This cover hides the end of a warehouse robot: a plate 536 mm wide and 6 mm thick with two wheels, stiffening bars up to 18 mm high and cables. Dimensions run from the plate's middle, up from the rail and out from the plate's front. The wheels are 160 mm across, at ±197 and 80 up. Six M4 posts end 31 out, at 0, 58 up; 0, 315 up; ±216, 315 up; and ±216, 445 up. The plate rises 20 mm in use, toward a fixed cover whose edge is 515 up. Nothing may pass 37 out or 277 to the side, and a sensor 16 deep looks down past the foot. Halls range from 2 to 40 °C, and we build 1,000 a year.

Heat is the awkward part. ABS grows more than aluminium, by about 57 millionths per degree, so over the 257 mm to the farthest post and 19 °C the difference is 0.28 mm. A 4.5 mm hole round an M4 screw has only 0.25 mm to give. One plain hole in the middle therefore places the cover, and the other five are each crossed by a 19 × 2 mm slit, so their edges can yield.

The shell is thermoformed, with a 2.5 mm wall and 3° of draft. Its face lies 33.5 mm out, which leaves room for washers and low screw heads. The top is at 490 mm, so a gap of more than 4 mm remains when the plate is raised.

The sides reach 10 mm behind the plate's front and hide its edge between 190 and 478 mm up. Elsewhere the router cuts the rim back to 20.5 mm out, clear of wheels and sensor. The face is bevelled by 22° at the sides.

CAD program (CadQuery, mm):

```python
"""Left lower cover."""

import math
import cadquery as cq

HALF_X = 377
WHEEL_ROOM = 37  # from a carrier plate to the footprint
CLEAR = {3: 3.4, 4: 4.5, 5: 5.5, 6: 6.6, 8: 9}  # screw holes
ROOF_Z = 885
SILL = 645
COVER_FACE = 33.5
COVER_WALL = 2.5
COVER_DRAFT = 3
COVER_EDGE = 5.5
COVER_BACK, COVER_RETURN, COVER_BEVEL = 20.5, -10, (250, 22)  # end of the rims, and of the lower cover's sides; where the side bevel starts, and its angle
LOWER_COVER = dict(half=274, top=492, ear=171, stem=105, foot=24, radii=(22, 26, 90, 17))
COVER_THINNING = 0.2  # forming draws the rims at a lower cover's top and foot thinner than its face
LOWER_FACE_SCREWS = [(0, 315)] + [(x, y) for x in (-216, 216) for y in (315, 445)]
LOWER_STEM_SCREW = (0, 58)
COVER_SLIT = (19, 2)  # across the holes of an end cover, which give as the plastic grows and shrinks; one plain hole places the lower cover
LOWER_SCREWS = LOWER_FACE_SCREWS + [LOWER_STEM_SCREW]
LOWER_SLITS = LOWER_SCREWS[1:]
RETURN_Z = (190, 478)  # the lower cover's sides reach back beside the plate


def top(z):
    return cq.Workplane("XY", origin=(0, 0, z))


def outline(points):
    """A sketch through corners (x, y), or (x, y, radius) where one is rounded."""
    corners = [p[:2] for p in points]
    sketch = cq.Sketch().polygon(corners + corners[:1])
    for x, y, radius in (p for p in points if len(p) == 3):
        sketch = sketch.vertices(cq.NearestToPointSelector((x, y, 0))).fillet(radius).reset()
    return sketch


def mirrored(points):
    return points + [(-p[0], *p[1:]) for p in points[::-1]]


def tee(inset, half, top, ear, stem, foot, radii):
    """Outline of a cover with two wheel arches."""
    return mirrored([(stem - inset, foot + inset, radii[3] - inset), (stem - inset, ear + inset, radii[2] + inset),
                     (half - inset, ear + inset, radii[1] - inset), (half - inset, top - inset, radii[0] - inset)])


def on_rim(edge):
    """False for the long edges where the side bevels run into the face."""
    return not (240 < abs(edge.Center().x) < 260 and edge.BoundingBox().ylen > 100)


def cover_form(sizes, back, inset, deeper):
    """The solid under a formed cover's outer face (inset 0) or inner face; deeper runs it on past the rim."""
    profile = outline(tee(inset - deeper * math.tan(math.radians(COVER_DRAFT)), **sizes))
    form = top(back - deeper).placeSketch(profile).extrude(COVER_FACE - inset - back + deeper, taper=COVER_DRAFT)

    start, angle = COVER_BEVEL[0] - inset * math.tan(math.radians(COVER_BEVEL[1] / 2)), math.radians(COVER_BEVEL[1])
    section = outline(mirrored([(start + 40, -50), (start + 40, COVER_FACE - inset - 40 * math.tan(angle)),
                                (start, COVER_FACE - inset, 12 - inset)]))
    form = form.intersect(cq.Workplane("XZ").placeSketch(section).extrude(-ROOF_Z))

    front = form.faces().filter(lambda f: f.normalAt().z > 0.5)
    return front.edges().filter(on_rim).fillet(COVER_EDGE - inset)


def lower_cover_form(inset, deeper=0):
    inner = {"top": LOWER_COVER["top"] + COVER_THINNING, "foot": LOWER_COVER["foot"] - COVER_THINNING} if inset else {}
    return cover_form({**LOWER_COVER, **inner}, COVER_RETURN, inset, deeper)


def make_left_lower_cover():
    cover = lower_cover_form(0).cut(lower_cover_form(COVER_WALL, 2))
    # the rim is cut back where it passes over the plate
    for y0, y1 in ((0, RETURN_Z[0]), (RETURN_Z[1], SILL)):
        cover = cover.cut(top(COVER_BACK).moveTo(0, (y0 + y1) / 2).rect(2 * HALF_X, y1 - y0).extrude(-WHEEL_ROOM))
    cover = cover.cut(top(COVER_FACE).pushPoints(LOWER_SCREWS).circle(CLEAR[4] / 2).extrude(-10))
    return cover.cut(top(COVER_FACE).pushPoints(LOWER_SLITS).slot2D(*COVER_SLIT).extrude(-10))


result = make_left_lower_cover()
```
